The rear end of a servo motor needs a cover that carries the shaft's rear bearing and the encoder. Measure from its joint with the housing, with x to the right and y up as seen from the shaft's output end. A steel bearing cup, 67 mm outside, runs from 2.5 mm behind the joint to 19 mm ahead of it and brings 770 N of radial load; a 20 mm shaft passes through. The housing is an extrusion, 180 mm round, with two 20 mm ribs on each of its four sides, centred 45 mm either side of the middle and ending flat at 90 mm from the axis. It has a 166 mm bore, M8 threads at (82, 45) and its quarter turns, and a 4 mm dowel at (-83, 45). Potted windings start 7.7 mm ahead of the joint, outside 108 mm diameter. Behind, a cover with a 102 mm bore is held by four M4 screws on a 62 mm radius, at 45°. The encoder's feet need M3 threads at (0, ±37), 11 mm behind the joint, and a small sensor plug, 4 x 3.7 mm, must pass at 42 mm radius, 30° from +x. Both round joints keep out water jets. We build 20,000 motors a year.

Die casting in A380 suits 20,000 a year and lets the metal shrink round the steel cup, which is then bored in place. A 74 mm hub surrounds the cup and reaches forward inside the ring of windings, where there is room.

The plate is 9 mm thick at the screws but dished to a 4 mm floor. Eight webs, about 3.6 mm thick along their crests, carry the bearing's load from the hub to the spigot. Their tops and the 6 mm spigot stay short of the potting.

Both spigots are turned 0.08 mm under their bores and grooved for 2 mm O-rings. The rear one is a rim with a 94 mm inside, which leaves the encoder its room. Two 8 mm bosses lift the encoder's feet 2 mm off the back face, so facing these two is enough for the encoder. The shaft hole is cored at 22 mm, and a 6 mm hole passes the sensor plug.

The part in build123d (millimetres):

```python
"""Rear shield. z runs forward along the shaft; the joint with the housing is at z = -143."""

import functools
import math
from build123d import *

STOCK = 0.5  # machining stock on the die castings
NOSE = 0.5  # radius in turned inside corners
LEAD_IN = 0.5  # chamfer on bores, spigots and shoulders
SLIP = 0.08  # play of a spigot, on its diameter
GROOVE_W = 2.7
GROOVE_DEPTH = 1.6
SPIGOT_H, GROOVE_FROM = 6, 1.5
PITCH = {3: 0.5, 4: 0.7, 6: 1, 8: 1.25, 12: 1.75}
CLEAR = {3: 3.4, 4: 4.5, 8: 9}
CORNER_D = 222
CLAMP_AT = (82, 45)
CLAMP_M = 8
REAR_Z = -143
BODY_R, RIB_W, RIB_EDGE, RIB_ROOT, CHANNEL_ROOT = 90, 20, 1.5, 2, 6
SEAM_STEP = 0.3  # the shield stands this far inside the extrusion
REGISTER_D = 166
DOWEL_AT = (83, -45)
DOWEL_D = 4
DOWEL_PLAY = 0.3
SLOTS = 12
SENSOR_TEETH = (1, 2, 4)
REAR_BEARING, REAR_BEARING_Z = (30, 62, 16), -140  # 6206, floating
REAR_SEAT_FIT = 0.02
SLEEVE_T, SLEEVE_GROOVE = 2.5, (4, 0.8)  # cast-in steel seats, which keep these fits when hot; their groove's width and depth
REAR_SHOULDER_Z = REAR_BEARING_Z + REAR_BEARING[2]
WAVE_ID = 52
WAVE_GAP = 3
SHIELD_T = 9
BACK_Z = REAR_Z - SHIELD_T
SHIELD_WALL, SKIRT_R, REAR_HUB_R, SHAFT_HOLE, WEBS, WEB_T, SHIELD_BOSS_R = 4, 79.5, 37, 22, 8, 2.6, 3.6
REAR_WEB_Z = -138
RIM_OD, RIM_ID = 102, 94  # carries the encoder cover
WIRE_HOLE_R, WIRE_HOLE_D = 42, 6  # passes the thermistors' plug
FLEXURE_R = 37
FLEXURE_M = 3
FLEXURE_THREAD = 7
FOOT_BOSS_D, FOOT_BOSS_H = 8, 2  # with its own step, the spring plate stands 5 clear of the shield
ENCODER_Z = BACK_Z - FOOT_BOSS_H
EAR_AT = 62
EAR_R = 6
EAR_M = 4
EAR_THREAD = 8.2


def lean(depth, degrees):
    return depth * math.tan(math.radians(degrees))


def turn(point, degrees):
    v = Vector(*point[:2]).rotate(Axis.Z, degrees)
    return (v.X, v.Y, *point[2:])


def around(point, count, start=0):
    return [turn(point, start + 360 * k / count) for k in range(count)]


def section(points, plane=Plane.XZ):
    """A closed outline through (a, b) or (a, b, corner radius)."""
    with BuildSketch(plane) as sketch:
        Polygon(*[p[:2] for p in points], align=None)
        for p in points:
            if len(p) > 2:
                fillet(sketch.vertices().sort_by_distance((*p[:2], 0))[0], p[2])
    return sketch.sketch


def tapped(size, thread):
    """Half section of a blind tapped hole along -z: thread, tap drill, drill point."""
    core, deep = (size - PITCH[size]) / 2, thread + 2.5 * PITCH[size]
    return section([(0, 0), (size / 2, 0), (size / 2, -thread), (core, -thread), (core, -deep), (0, -deep - lean(core, 20))])


@functools.cache
def tapped_hole(size, thread):
    with BuildPart() as hole:
        revolve(tapped(size, thread), Axis.Z)
    return hole.part


def from_back(points, z):
    return [Location((x, y, z), (180, 0, 0)) for x, y in points]


CLAMPS = around(CLAMP_AT, 4)
FRONT_DOWEL, REAR_DOWEL = around(DOWEL_AT, 2)
EARS = around((EAR_AT, 0), 4, 45)
FLEXURE_SCREWS = around((0, FLEXURE_R), 2)
SENSOR_ANGLES = [360 * k / SLOTS for k in SENSOR_TEETH]
WIRE_HOLE = turn((WIRE_HOLE_R, 0), SENSOR_ANGLES[0])


def body_outline(z, inset=0):
    """The round wall with two ribs on each side."""
    reach, width = BODY_R - inset, RIB_W - 2 * inset
    with BuildSketch(Plane.XY.offset(z)) as outline:
        Circle(reach)
        with PolarLocations(0, 4):
            with Locations((reach, CLAMP_AT[1]), (reach, -CLAMP_AT[1])):
                Rectangle(reach / 3, width, align=(Align.MAX, Align.CENTER))
        aside = lambda v: min(abs(v.X), abs(v.Y))
        on_wall = lambda v: abs(math.hypot(v.X, v.Y) - reach) < 0.01 and aside(v) > 1
        fillet([v for v in outline.vertices() if math.hypot(v.X, v.Y) > reach + 1], RIB_EDGE)
        fillet([v for v in outline.vertices() if on_wall(v) and aside(v) > CLAMP_AT[1]], CHANNEL_ROOT)
        fillet([v for v in outline.vertices() if on_wall(v) and aside(v) < CLAMP_AT[1]], RIB_ROOT)
    return outline.sketch


def spigot_path(d, z, way, out):
    """Turned outline of a spigot that rises from the face at z: from its tip to that face and out to radius out."""
    r, tip = (d - SLIP) / 2, z + way * SPIGOT_H
    return [(r - LEAD_IN, tip), (r, tip - way * LEAD_IN), (r, z, NOSE), (out, z)]


def ring_groove(d, z, way):
    a, b = z + way * GROOVE_FROM, z + way * (GROOVE_FROM + GROOVE_W)
    return section([(d / 2 - GROOVE_DEPTH, a), (d / 2 + 1, a), (d / 2 + 1, b), (d / 2 - GROOVE_DEPTH, b)])


REAR_FLOOR_Z = REAR_BEARING_Z - WAVE_GAP
REAR_SLEEVE = dict(ring=REAR_BEARING[1], fit=REAR_SEAT_FIT, lip=WAVE_ID - 2, deep=REAR_SHOULDER_Z - REAR_FLOOR_Z, place=Pos(0, 0, REAR_FLOOR_Z))


def sleeve_outside(sleeve):
    r, deep, (width, depth) = sleeve["ring"] / 2 + SLEEVE_T, sleeve["deep"], SLEEVE_GROOVE
    near, far = (deep - width) / 2, (deep + width) / 2
    return [(r, -SLEEVE_T), (r, near), (r - depth, near), (r - depth, far), (r, far), (r, deep)]


def sleeve_room(sleeve):
    """What the sleeve and the die's pin keep free in the casting."""
    outside, top = sleeve_outside(sleeve), sleeve["deep"] + 3
    with BuildPart() as room:
        revolve(section([(0, -SLEEVE_T), *outside[:-1], (outside[-1][0], top), (0, top)]), Axis.Z)
    return sleeve["place"] * room.part


SHIELD_PARTING_Z = REAR_Z + STOCK
REAR_SPIGOT_PATH = spigot_path(REGISTER_D, REAR_Z, 1, CORNER_D / 2)
COVER_SEAT_R = EAR_AT + EAR_R + 1
RIM_PATH = spigot_path(RIM_OD, BACK_Z, -1, COVER_SEAT_R + 1)


def shield_room(floor, web_top):
    """The dish of the shield: eight pockets between low webs and the screws' bosses."""
    with BuildPart() as room:
        with BuildSketch(Plane.XY.offset(REAR_SHOULDER_Z)) as pockets:
            Circle(SKIRT_R + 0.4)
            Circle(REAR_HUB_R, mode=Mode.SUBTRACT)
            with PolarLocations(0, WEBS // 2, 0, 180):
                Rectangle(2 * BODY_R, WEB_T, mode=Mode.SUBTRACT)
            with Locations(EARS + FLEXURE_SCREWS):
                Circle(SHIELD_BOSS_R, mode=Mode.SUBTRACT)
            fillet(pockets.vertices(), 2.5)
        extrude(amount=floor - REAR_SHOULDER_Z, taper=2)
        fillet([e for e in room.edges() if abs(e.center().Z - floor) < 0.01], 1.2)
        with BuildSketch(Plane.XY.offset(REAR_SHOULDER_Z)):
            Circle(SKIRT_R - 3)
            Circle(REAR_HUB_R + SHIELD_BOSS_R + 0.5, mode=Mode.SUBTRACT)
        extrude(amount=web_top - REAR_SHOULDER_Z, taper=3)
    return room.part


@functools.cache
def shield_casting():
    tip, floor, rim_tip = REAR_Z + SPIGOT_H, BACK_Z + SHIELD_WALL, BACK_Z - SPIGOT_H
    with BuildPart() as casting:
        extrude(body_outline(SHIELD_PARTING_Z, SEAM_STEP), amount=BACK_Z - SHIELD_PARTING_Z, taper=2)
        # spigot, hub and the dish between them
        revolve(section([(0, REAR_Z), (REGISTER_D / 2 + STOCK + 0.3, REAR_Z), (REGISTER_D / 2 + STOCK, tip), (REAR_HUB_R + 9, tip),
                         (REAR_HUB_R + 8, REAR_SHOULDER_Z), (0, REAR_SHOULDER_Z)]), Axis.Z)
        add(shield_room(floor, REAR_WEB_Z), mode=Mode.SUBTRACT)
        # seat and rim for the encoder cover, and the encoder's room inside it
        revolve(section([(0, BACK_Z), (COVER_SEAT_R + STOCK, BACK_Z), (COVER_SEAT_R, BACK_Z - STOCK), (RIM_OD / 2 + STOCK + 0.3, BACK_Z - STOCK),
                         (RIM_OD / 2 + STOCK, rim_tip), (0, rim_tip)]), Axis.Z)
        revolve(section([(0, BACK_Z), (RIM_ID / 2 - 0.3, BACK_Z, 0.8), (RIM_ID / 2 + 0.2, rim_tip), (0, rim_tip)]), Axis.Z, mode=Mode.SUBTRACT)
        with BuildSketch(Plane.XY.offset(BACK_Z)):  # for the feet of the encoder's spring plate
            with Locations(FLEXURE_SCREWS):
                Circle(FOOT_BOSS_D / 2)
        extrude(amount=-FOOT_BOSS_H - STOCK, taper=3)
        # cored shaft hole
        revolve(section([(0, REAR_FLOOR_Z - SLEEVE_T), (SHAFT_HOLE / 2, REAR_FLOOR_Z - SLEEVE_T), (SHAFT_HOLE / 2 + 0.5, BACK_Z), (0, BACK_Z)]), Axis.Z, mode=Mode.SUBTRACT)
    return casting.part


with BuildPart() as shield:
    add(shield_casting())
    add(sleeve_room(REAR_SLEEVE), mode=Mode.SUBTRACT)
    for path in (REAR_SPIGOT_PATH, RIM_PATH):
        revolve(section([*path, (path[-1][0], path[0][1])]), Axis.Z, mode=Mode.SUBTRACT)
    revolve(ring_groove(REGISTER_D, REAR_Z, 1), Axis.Z, mode=Mode.SUBTRACT)
    revolve(ring_groove(RIM_OD, BACK_Z, -1), Axis.Z, mode=Mode.SUBTRACT)
    for points, d in ((CLAMPS, CLEAR[CLAMP_M]), ([REAR_DOWEL], DOWEL_D + DOWEL_PLAY), ([WIRE_HOLE], WIRE_HOLE_D)):
        with Locations(from_back(points, BACK_Z)):
            Hole(d / 2, SHIELD_T + 1)
    with Locations(from_back(EARS, BACK_Z)):
        add(tapped_hole(EAR_M, EAR_THREAD), mode=Mode.SUBTRACT)
    with Locations(from_back(FLEXURE_SCREWS, ENCODER_Z - STOCK)):
        Hole(FOOT_BOSS_D / 2 + 1, STOCK)
    with Locations(from_back(FLEXURE_SCREWS, ENCODER_Z)):
        add(tapped_hole(FLEXURE_M, FLEXURE_THREAD), mode=Mode.SUBTRACT)

result = shield.part
```
